- Common housing for five oil-metering barrels, fed by one 6 mm through-line. Depths run from the outlet face.
- Outlet end: M11x1 fitting, flange Ø14, thread ending 8 deep. Its Ø9.4 neck carries a 9x1.5 O-ring in the first 2.2 mm.
- Valve cup: Ø8.8, from 9.85 to 19.35. Its Ø3 spigot, fed from the line, runs on to 21.95, with a 3x1 O-ring centred at 19.75. Oil returning round the cup must reach the piston.
- Piston: Ø8.94, its Ø5 nose stopping at 27.5.
- Cap: M11x1, flange Ø14 seated at 52, thread ending at 46, sleeve Ø9.6 reaching back to 43.
- Line ends: M10x1 nuts, tips 6 deep, driving 5 mm long ferrules with 30° cones.
- Wall: two M6 cap screws, 84 to 88 apart; 20 mm of room.
- 30 bar, mineral oil, 0 to 70 °C.
- 20,000 a year.

Two oil ways must pass the line inside every barrel, and that decides the process. Zinc die casting forms each valve room and its two side passages with one core at 1° draft; drilling them would take ten awkward holes.

The 4 mm gallery runs through a bridge between the passages, with 1.18 mm of metal on either side. That is thin and may be porous, so every body is leak-tested.

Barrels stand 15 mm apart. This keeps 1 mm between flanges, and the end barrel's skin, 36.3 mm from the middle, clears an M6 head at 37. Waists of 12.6 mm swell to 14.2 round the threads, leaving 1.6 mm of wall there. Webs 7 mm thick join them.

Piston bores are reamed to 9 mm and threads are tapped after casting. Cones of 30° lead the rings in. The ears alone touch the wall, 8.5 mm below the axes, and their slots are recessed for the screw heads.

CAD program (CadQuery, mm):

```python
"""Body. The casting as machined: piston bores, valve rooms, main ports, gallery, and the passages that join room and bore."""

from math import radians, tan
import cadquery as cq

BARRELS, PITCH, LENGTH = 5, 15, 52
AXIS_HEIGHT = 8.5  # over the soles of the ears, which alone touch the machine
RIM_D, RIM_L, RIM_STEP = 15, 3.2, 0.2
SWELL_D, SWELL_L, SHOULDER_L, SHOULDER_ROUND, SHOULDER_BLEND = 14.2, 11.6, 0.6, 1, 0.8
WAIST_D = 12.6
WEB_T = 7
GALLERY_Y = 24
NECK_D = 12.5
BOSS_D, BOSS_FROM, BOSS_TO, BOSS_CONE, BOSS_ROUND = 16, 38.5, 48, 0.5, 0.8
EAR_X, EAR_Y, EAR_W, EAR_PLAY, EAR_TOP, EAR_ROUND = 43, 38, 13.5, 2, 1.2, 0.4
GUSSET_T = 3
SLOT_W, RECESS_W, RECESS_FLOOR = 6.6, 11, -4  # for M6 cap screws ISO 4762, 84 to 88 apart
PANEL_L, PANEL_W, PANEL_TOP, PANEL_GAP, PANEL_CORNER = 22, 4.8, 7, 10, 1
DRAFT, BLEND, PANEL_BLEND = 2, 0.5, 0.3
THREAD_PITCH = 1
RUN_OUT = 1.5 * THREAD_PITCH  # the tap goes this far past cap and adapter, and the drill past the tap
TAP_LEAD, PULL_UP = 2 * THREAD_PITCH, 1.25 * THREAD_PITCH  # the tap's incomplete turns; a tube nut's travel from finger-tight to swaged
EDGE = 0.2
MOUTH_THREAD = 11
GALLERY_D, BRANCH_D = 4, 3.2
BRIDGE_FROM, BRIDGE_TO, BRIDGE_T = 19.5, 27.5, 6.2  # the metal that carries the gallery across each barrel, 1.2 thick round it
ROOM_D, CORE_DRAFT, PASSAGE_ROUND, PASSAGE_TO = 9.4, 1, 0.5, 28.1  # the room's diameter is that at its floor
BORE_D = 9
BORE_END_D, BORE_END_L = 8.8, 0.5  # stays as drilled; only the piston's nose reaches it and the reamer's lead
LEAD_IN = 30  # half angle of the cones that rings, valves and ferrules slide into
MOUTH_GLAND_D = 11.8
MOUTH_LEAD_D = 12.6
SEAT_GLAND_D = 5.1
MAIN = dict(tube=6, thread=10, flats=10, head=4, neck=3, length=16, proud=10)
TUBE_PLAY, TUBE_SOCKET, CONE_MOUTH = 0.1, 3, 1.5  # the cone's mouth is this much over the tube
FERRULE_L = 5
FERRULE_TIP = 0.25
NUT_NOSE = 1.5  # plain, so that it passes the port's incomplete turns
CAP = dict(flange=2, height=9, neck=9.6, relief=1.5, grip=6)
ADAPTER = dict(flange=2.7, height=9.7, neck=9.4, relief=2.2, grip=8)
BARREL_X = [PITCH * (i - (BARRELS - 1) / 2) for i in range(BARRELS)]
MOUTH_CORE_D = MOUTH_THREAD - THREAD_PITCH
SLOPE = tan(radians(LEAD_IN))
FERRULE_IN = (CONE_MOUTH / 2 - FERRULE_TIP) / SLOPE
BORE_DEEP = LENGTH - BRIDGE_TO


def lead(wide, narrow):
    """Length of a lead-in cone between two diameters."""
    return (wide - narrow) / 2 / SLOPE


def room_d(depth):
    """Diameter of the cast valve room and passages, so far from the outlet face."""
    return ROOM_D + 2 * (BRIDGE_FROM - depth) * tan(radians(CORE_DRAFT))


def mouth_tapped(head):
    """How deep the tap goes for a cap or adapter."""
    return head["grip"] + RUN_OUT


def mouth_drilled(head):
    return mouth_tapped(head) + RUN_OUT


def nut_grip(joint):
    """How deep a tube nut's tip lies in its port."""
    return joint["length"] - joint["proud"]


def port_tapped(joint):
    """How deep the tap goes in a port: its full thread lets the nut be pulled up."""
    return nut_grip(joint) - NUT_NOSE + PULL_UP + TAP_LEAD


def port_floor(joint):
    """Depth of a port's floor, where its cone begins."""
    return nut_grip(joint) + FERRULE_L - 2 * FERRULE_IN


def turned(outline):
    """The solid of an outline of (diameter, z), turned about z."""
    return cq.Workplane("XZ").polyline([(d / 2, z) for d, z in outline]).close().revolve(360, (0, 0, 0), (0, 1, 0))


def rounded(outline, rounds):
    """The sketch of an outline, with some corners rounded, each given as (corner, radius)."""
    sketch = cq.Sketch().face(cq.Wire.makePolygon([cq.Vector(x, y, 0) for x, y in outline], close=True))
    for (x, y), radius in rounds:
        sketch = sketch.reset().vertices(cq.selectors.NearestToPointSelector((x, y, 0))).fillet(radius)
    return sketch.reset()


def tube_port(joint):
    """The hollow of a port, down from z = 0: thread, cone for the ferrule, socket for the tube."""
    thread, core, socket = joint["thread"], joint["thread"] - THREAD_PITCH, joint["tube"] + TUBE_PLAY
    tapped, floor = port_tapped(joint), port_floor(joint)
    return turned([(0, 0), (thread + 2 * EDGE, 0), (thread, -EDGE), (thread, -tapped), (core, -tapped), (core, -floor),
                   (joint["tube"] + CONE_MOUTH, -floor), (socket, -floor - lead(CONE_MOUTH, TUBE_PLAY)),
                   (socket, -floor - TUBE_SOCKET), (0, -floor - TUBE_SOCKET)])


def make_barrel(stock):
    """A waist between two swells, each with a rim."""
    swell, waist = (SWELL_D / 2, SWELL_L), (WAIST_D / 2, SWELL_L + SHOULDER_L)
    half = [(0, -stock), (RIM_D / 2, -stock), (RIM_D / 2, RIM_L), (SWELL_D / 2, RIM_L + RIM_STEP), swell, waist]
    outline = half + [(x, LENGTH - y) for x, y in reversed(half)]
    rounds = [(swell, SHOULDER_ROUND), (waist, SHOULDER_BLEND)]
    rounds += [((x, LENGTH - y), radius) for (x, y), radius in rounds]
    return cq.Workplane("XY").placeSketch(rounded(outline, rounds)).revolve(360, (0, 0, 0), (0, 1, 0))


def make_recess():
    """The hollow for a screw's head in the right ear."""
    return (
        cq.Workplane("XY", origin=(EAR_X, EAR_Y, EAR_TOP))
        .slot2D(EAR_PLAY + RECESS_W, RECESS_W)
        .extrude(RECESS_FLOOR - EAR_TOP, taper=DRAFT)
        .faces("<Z").edges().fillet(PANEL_BLEND)
    )


def make_side():
    """The right port boss on its neck, and the ear that a gusset ties to boss and barrel."""
    root = BARREL_X[-1]
    ear = (
        cq.Workplane("XY", origin=(EAR_X, EAR_Y, 0))
        .slot2D(EAR_PLAY + EAR_W, EAR_W)
        .extrude(-AXIS_HEIGHT, taper=DRAFT)
    )
    gusset = (
        cq.Workplane("XY")
        .polyline([(root, GALLERY_Y), (EAR_X, GALLERY_Y), (EAR_X, EAR_Y), (root, EAR_Y)]).close()
        .extrude(-GUSSET_T)
    )
    top = (
        cq.Workplane("XY")
        .moveTo(root, GALLERY_Y)
        .lineTo(EAR_X, GALLERY_Y)
        .lineTo(EAR_X, EAR_Y - EAR_W / 2)
        .lineTo(EAR_X + EAR_PLAY / 2, EAR_Y - EAR_W / 2)
        .threePointArc((EAR_X + (EAR_PLAY + EAR_W) / 2, EAR_Y), (EAR_X + EAR_PLAY / 2, EAR_Y + EAR_W / 2))
        .lineTo(EAR_X - EAR_PLAY / 2, EAR_Y + EAR_W / 2)
        .tangentArcPoint((EAR_X - (EAR_PLAY + EAR_W) / 2, EAR_Y), relative=False)
        .lineTo(root, EAR_Y)
        .close()
        .extrude(EAR_TOP, taper=DRAFT)
    )
    slot = (
        cq.Workplane("XY", origin=(EAR_X, EAR_Y, RECESS_FLOOR))
        .slot2D(EAR_PLAY + SLOT_W, SLOT_W)
        .extrude(-RECESS_FLOOR - AXIS_HEIGHT, taper=-DRAFT)
    )
    side = ear.union(gusset).union(top).cut(make_recess()).cut(slot)
    side = side.faces(">Z").edges().fillet(EAR_ROUND)
    boss = rounded(
        [(root, 0), (BOSS_TO, 0), (BOSS_TO, BOSS_D / 2), (BOSS_FROM + BOSS_CONE, BOSS_D / 2), (BOSS_FROM, NECK_D / 2), (root, NECK_D / 2)],
        [((BOSS_TO, BOSS_D / 2), BOSS_ROUND), ((BOSS_FROM + BOSS_CONE, BOSS_D / 2), BOSS_ROUND), ((BOSS_FROM, NECK_D / 2), BOSS_ROUND)],
    )
    return side.union(
        cq.Workplane("XY", origin=(0, GALLERY_Y, 0)).placeSketch(boss).revolve(360, (0, 0, 0), (1, 0, 0))
    )


def make_panel():
    """A raised name panel."""
    return (
        cq.Workplane("XY", origin=(0, 0, PANEL_TOP))
        .placeSketch(cq.Sketch().rect(PANEL_L, PANEL_W).vertices().fillet(PANEL_CORNER).reset())
        .extrude(-PANEL_TOP, taper=-DRAFT)
        .faces(">Z").edges().fillet(PANEL_BLEND)
    )


def at_panel_foot(edge):
    """Whether an edge is one where a panel rises from barrels and web."""
    center, box = edge.Center(), edge.BoundingBox()
    return (
        abs(center.x) < PANEL_L / 2 + EDGE
        and abs(abs(center.y - LENGTH / 2) - PANEL_GAP / 2) < PANEL_W / 2 + EDGE
        and box.zmin > WEB_T / 2 - EDGE
        and box.zmax < WAIST_D / 2 + EDGE
    )


def at_neck_root(edge):
    """Whether an edge is one where a neck leaves its barrel, on the outlet's side of the gallery."""
    center = edge.Center()
    return (
        BARREL_X[-1] < abs(center.x) < BARREL_X[-1] + WAIST_D / 2
        and GALLERY_Y - NECK_D / 2 < center.y < GALLERY_Y
    )


def make_casting(stock=0):
    """The body's outside, as the die forms it, with stock on both ends of the barrels."""
    barrel, side, panel = make_barrel(stock), make_side(), make_panel()
    casting = cq.Workplane("XY", origin=(0, LENGTH / 2, 0)).box(BARREL_X[-1] - BARREL_X[0], LENGTH + 2 * stock, WEB_T)
    for x in BARREL_X:
        casting = casting.union(barrel.translate((x, 0, 0)))
    casting = (
        casting.faces("|Z").edges()
        .filter(lambda edge: -stock + EDGE < edge.Center().y < LENGTH + stock - EDGE)
        .fillet(BLEND)
    )
    for y in (-PANEL_GAP / 2, PANEL_GAP / 2):
        casting = casting.union(panel.translate((0, LENGTH / 2 + y, 0)))
    casting = casting.edges().filter(at_panel_foot).fillet(PANEL_BLEND)
    casting = casting.union(side).union(side.mirror("YZ"))
    return casting.edges().filter(at_neck_root).fillet(BLEND)


def make_passages(start):
    """The two cast openings beside a bridge, with z along the barrel from the outlet face."""
    segments = []
    for depth in (start, PASSAGE_TO):
        chord = (BRIDGE_T + ROOM_D - room_d(depth)) / 2
        segment = (
            cq.Sketch()
            .circle(room_d(depth) / 2)
            .push([(0, ROOM_D - chord)]).rect(2 * ROOM_D, 2 * ROOM_D, mode="s")
            .reset().vertices().fillet(PASSAGE_ROUND).reset()
        )
        segments.append(segment.moved(cq.Location(cq.Vector(0, 0, depth))))
    return cq.Workplane("XY").placeSketch(*segments).loft(ruled=True).mirror("XZ", union=True)


def mouth(head):
    """Outline of the end of a barrel's thread."""
    return [(MOUTH_THREAD, mouth_tapped(head)), (MOUTH_CORE_D, mouth_tapped(head)), (MOUTH_CORE_D, mouth_drilled(head))]


reamed = BORE_DEEP - BORE_END_L
cylinder = turned([(0, 0), (MOUTH_THREAD + 2 * EDGE, 0), (MOUTH_THREAD, EDGE), *mouth(CAP), (BORE_D, mouth_drilled(CAP) + lead(MOUTH_CORE_D, BORE_D)),
                   (BORE_D, reamed), (BORE_END_D, reamed), (BORE_END_D, BORE_DEEP), (0, BORE_DEEP)])
valve_room = turned([(0, 0), (MOUTH_LEAD_D, 0), (MOUTH_GLAND_D, lead(MOUTH_LEAD_D, MOUTH_GLAND_D)), (MOUTH_GLAND_D, ADAPTER["relief"]),
                     (MOUTH_THREAD, ADAPTER["relief"]), *mouth(ADAPTER), (room_d(mouth_drilled(ADAPTER)), mouth_drilled(ADAPTER)), (ROOM_D, BRIDGE_FROM),
                     (SEAT_GLAND_D, BRIDGE_FROM), (BRANCH_D, BRIDGE_FROM + lead(SEAT_GLAND_D, BRANCH_D)), (BRANCH_D, GALLERY_Y), (0, GALLERY_Y)])
passages = make_passages(BRIDGE_FROM)

cylinder = cylinder.rotate((0, 0, 0), (1, 0, 0), 90)
valve_room = valve_room.rotate((0, 0, 0), (1, 0, 0), -90)
passages = passages.rotate((0, 0, 0), (1, 0, 0), -90)

body = make_casting()
for x in BARREL_X:
    body = body.cut(cylinder.translate((x, LENGTH, 0)))
for x in BARREL_X:
    body = body.cut(valve_room.translate((x, 0, 0)))
for x in BARREL_X:
    body = body.cut(passages.translate((x, 0, 0)))
for way in (-1, 1):
    body = body.cut(tube_port(MAIN).rotate((0, 0, 0), (0, 1, 0), way * 90).translate((way * BOSS_TO, GALLERY_Y, 0)))
body = body.cut(cq.Workplane("YZ").center(GALLERY_Y, 0).circle(GALLERY_D / 2).extrude(BOSS_TO, both=True))

result = body
```
